Three small servo motors in a robot arm each drive a toothed belt, and each needs a mount that lets the belt be tightened. One part must serve all three places: 1,200 a year.

The motor has a 60 mm square flange, a Ø50 spigot 3 mm high and four 4.5 mm holes on Ø70. It hangs through a 64 mm square window in an aluminium casting, flange level with the casting's face. On two opposite sides of the window that face offers flat strips, from 32 to 46 mm off the motor's axis. Each strip is 64 mm long and has two M4 threads, 38 mm off that axis and 22 mm apart about the strip's middle. In two places the belt runs towards a strip, in the third along the strips. It needs about 1 mm of adjustment either way. Belt pull reaches 200 N at the motor's peak. The place is covered and dry.

The mount is a flat bridge across the window, so a laser-cut plate of 4 mm mild steel does it, tapped and zinc-plated. It measures 90 × 60 mm and rests on both strips. A 50.3 mm hole takes the spigot, and four M4 threads on Ø70 take the motor's screws, so motor and plate go in as one.

The belt's direction differs between the places. I therefore cut the four fixing slots, 8.5 × 4.5 mm, at 45°. Sliding the plate along them moves the motor 1.4 mm lengthwise and 1.4 mm across at once, so the same plate tightens either belt. Lengthwise, the 90 mm plate has at least 1 mm to the outer edge of each strip, so 1 mm of travel either way is sure in all three places.

Four M4 screws at about 3 kN hold 4 × 3 × 0.15 = 1.8 kN by friction, nine times the belt's pull.

CAD program (build123d, mm):

```python
"""Motor plate."""

import math
from collections import namedtuple
from build123d import *

PITCH = {3: 0.5, 4: 0.7, 5: 0.8, 6: 1.0, 8: 1.25, 10: 1.5, 12: 1.75}  # ISO coarse threads
CLEAR = {3: 3.4, 4: 4.5, 5: 5.5, 6: 6.6, 8: 9, 10: 11, 12: 13.5}  # ISO 273 medium
ORIGIN = [(0, 0)]
Land = namedtuple("Land", "name plane at size over corner", defaults=(8, 25))  # a milled flat
Seat = namedtuple("Seat", "name plane at d depth over lead inner", defaults=(0, 0, 0))  # a bore, spot face or ring; a negative lead chamfers the spigot inside it
Back = namedtuple("Back", "name plane at d over bore lead", defaults=(0,))  # a face cut from behind, through a bore, with that bore's lead-in
Bore = namedtuple("Bore", "name plane at d depth")  # a roughed hole that is finished with the boring head
Tap = namedtuple("Tap", "name plane at d depth through", defaults=(False,))
Slot = namedtuple("Slot", "name plane at d depth travel turn lead")  # a close fit across, drawn out at that angle to the plane's x


def facing(way, level, u=0, v=0):
    """The plane that looks along "+X" ... "-Z" at that level, with its origin at (u, v) on the other two axes."""
    sign = 1 if way[0] == "+" else -1
    return Plane(*{"X": ((level, u, v), (0, 1, 0), (sign, 0, 0)), "Y": ((u, level, v), (1, 0, 0), (0, sign, 0)), "Z": ((u, v, level), (1, 0, 0), (0, 0, sign))}[way[1]])


def places(plane, points, lift=0):
    """Points on a plane, counted along the piece's own axes whichever way the plane looks."""
    hand = 1 if sum(plane.y_dir) > 0 else -1
    return [plane.location * Location((u, hand * v, lift)) for u, v in points]


def polar(r, angle, x=0, y=0):
    return x + r * math.cos(math.radians(angle)), y + r * math.sin(math.radians(angle))


def ring(d, count, start=0):
    return [polar(d / 2, start + k * 360 / count) for k in range(count)]


def grid(w, h, x=0, y=0):
    return [(x + i * w / 2, y + j * h / 2) for i, j in ((1, 1), (-1, 1), (-1, -1), (1, -1))]


def shifted(corners, x, y):
    return [(c[0] + x, c[1] + y, *c[2:]) for c in corners]


def oblong(x0, x1, y0, y1, radius=0):
    return [(x0, y0, radius), (x1, y0, radius), (x1, y1, radius), (x0, y1, radius)]


def centred(w, h, radius=0):
    return oblong(-w / 2, w / 2, -h / 2, h / 2, radius)


def anticlockwise(corners):
    corners = [(*c, 0)[:3] for c in corners]
    return corners if sum(a[0] * b[1] - a[1] * b[0] for a, b in zip(corners, [*corners[1:], corners[0]])) > 0 else corners[::-1]


def neighbours(corners):
    """For each corner: where it is, its radius, and the ways back and on."""
    for before, (x, y, radius), after in zip([corners[-1], *corners], corners, [*corners[1:], corners[0]]):
        here = Vector(x, y)
        yield here, radius, (Vector(*before[:2]) - here).normalized(), (Vector(*after[:2]) - here).normalized()


def outline(corners):
    """A face through corners (x, y) or (x, y, radius)."""
    edges, spots = [], []
    for here, radius, back, on in neighbours(anticlockwise(corners)):
        half = math.radians(back.get_angle(on)) / 2
        leg, bulge = radius / math.tan(half), radius / math.sin(half) - radius
        spots.append((here + back * leg, here + (back + on).normalized() * bulge, here + on * leg) if radius else (here,))
    for spot, following in zip(spots, [*spots[1:], spots[0]]):
        if len(spot) == 3:
            edges.append(Edge.make_three_point_arc(*spot))
        if (spot[-1] - following[0]).length > 1e-5:
            edges.append(Edge.make_line(spot[-1], following[0]))
    return Face(Wire(edges))


def disc(d, x=0, y=0):
    return Face(Wire.make_circle(d / 2, Plane((x, y, 0))))


def slot(d, travel, x=0, y=0):
    """A screw's hole, drawn out along x by that travel."""
    return outline(shifted(centred(d + travel, d, d / 2 - 0.1), x, y)) if travel else disc(d, x, y)


def spun(profile, plane=Plane.XY):
    """A profile of (radius, height) or (radius, height, corner radius), revolved about the plane's z."""
    return Solid.revolve(Plane.XZ * outline(profile), 360, Axis.Z).moved(plane.location)


def rod(d, z0, z1, plane=Plane.XY, x=0, y=0):
    return Solid.make_cylinder(d / 2, z1 - z0, Plane((x, y, z0))).moved(plane.location)


def prism(shape, z0, z1, draft=0, edge=0, plane=Plane.XY):
    """An outline drawn from z0 to z1, narrowing by draft, with its far edge rounded."""
    face, way = outline(shape) if isinstance(shape, list) else shape, Vector(0, 0, abs(z1 - z0))
    solid = Solid.extrude_taper(face, way, draft) if draft else Solid.extrude(face, way)
    if edge:
        solid = solid.fillet(edge, solid.faces().sort_by(Axis.Z)[-1].edges())
    return (solid if z1 > z0 else solid.mirror(Plane.XY)).moved(plane.location * Location((0, 0, z0)))


def drilled_depth(tap):
    return tap.depth if tap.through else tap.depth + 3 * PITCH[tap.d]


def cutter(f):
    """The metal that a feature takes away at each of its places."""
    if isinstance(f, Land):
        return prism(centred(*f.size, f.corner), 0, f.over)
    if isinstance(f, Back):
        lead_in = [(0, -f.lead), (f.bore / 2, -f.lead), (f.bore / 2 + f.lead, 0)] if f.lead else [(0, 0)]
        return spun([*lead_in, (f.d / 2, 0), (f.d / 2, f.over), (0, f.over)])
    if isinstance(f, Bore):
        return rod(f.d, -f.depth, 0)
    if isinstance(f, Slot):
        return (prism(slot(f.d, f.travel), 0, -f.depth) + prism(slot(f.d + 2 * f.lead, f.travel), 0, -f.lead, 45)).rotate(Axis.Z, f.turn)
    if isinstance(f, Seat):
        r, inner, lead = f.d / 2, f.inner / 2, abs(f.lead)
        outside = [(r, -f.depth), (r, -lead), (r + lead, 0), (r + lead, f.over)] if f.lead > 0 else [(r, -f.depth), (r, f.over)]
        inside = [(inner - lead, f.over), (inner - lead, 0), (inner, -lead), (inner, -f.depth)] if f.lead < 0 else [(inner, f.over), (inner, -f.depth)]
        return spun(list(dict.fromkeys(outside + inside)))
    r = f.d / 2 - (PITCH[f.d] / 2 if isinstance(f, Tap) and not f.through else 0)
    deep = drilled_depth(f) if isinstance(f, Tap) else f.depth
    thread = [(r, -f.depth), (f.d / 2, -f.depth)] if r < f.d / 2 else []
    return spun([(0, -deep - r * math.tan(math.radians(20))), (r, -deep), *thread, (f.d / 2, 0), (0, 0)])


def machine(features):
    """Cuts the features from the part that is being built."""
    for f in features:
        add([cutter(f).moved(at) for at in places(f.plane, f.at)], mode=Mode.SUBTRACT)


Servo = namedtuple("Servo", "frame plate spigot pilot circle screw shaft nose stack brake cap")
J4_MOTOR = Servo(60, 6, 50, 3, 70, 4, 12, 20, 84, 30, 18)
WRIST_MOTOR = J4_MOTOR._replace(stack=56)


def motor_holes(motor):
    return ring(motor.circle, 4, 45)


def sheet(corners, *windows):
    """A flat blank: its outline less windows, each an outline, (diameter, places) or (diameter, places, travel)."""
    holes = [w for window in windows for w in ([outline(window)] if isinstance(window, list) else [slot(window[0], sum(window[2:]), *at) for at in window[1]])]
    return Face((outline(corners) if isinstance(corners, list) else corners).outer_wire(), [h.outer_wire() for h in holes])


MOTOR_PLATE = centred(90, 60, 10)
MOTOR_PLATE_T = 4
PLATE_SCREWS = grid(76, 22)
MOTOR_PLATE_TAPS = [Tap("motor screws", facing("+Z", MOTOR_PLATE_T), motor_holes(WRIST_MOTOR), 4, MOTOR_PLATE_T, True)]


def motor_plate_blank():
    slot = [(*polar(v, 135, *polar(u, 45)), r) for u, v, r in centred(8.5, CLEAR[4], 2.2)]
    return sheet(MOTOR_PLATE, (WRIST_MOTOR.spigot + 0.3, ORIGIN), *(shifted(slot, *at) for at in PLATE_SCREWS))


with BuildPart() as plate:
    extrude(motor_plate_blank(), MOTOR_PLATE_T)
    machine(MOTOR_PLATE_TAPS)

result = plate.part
```
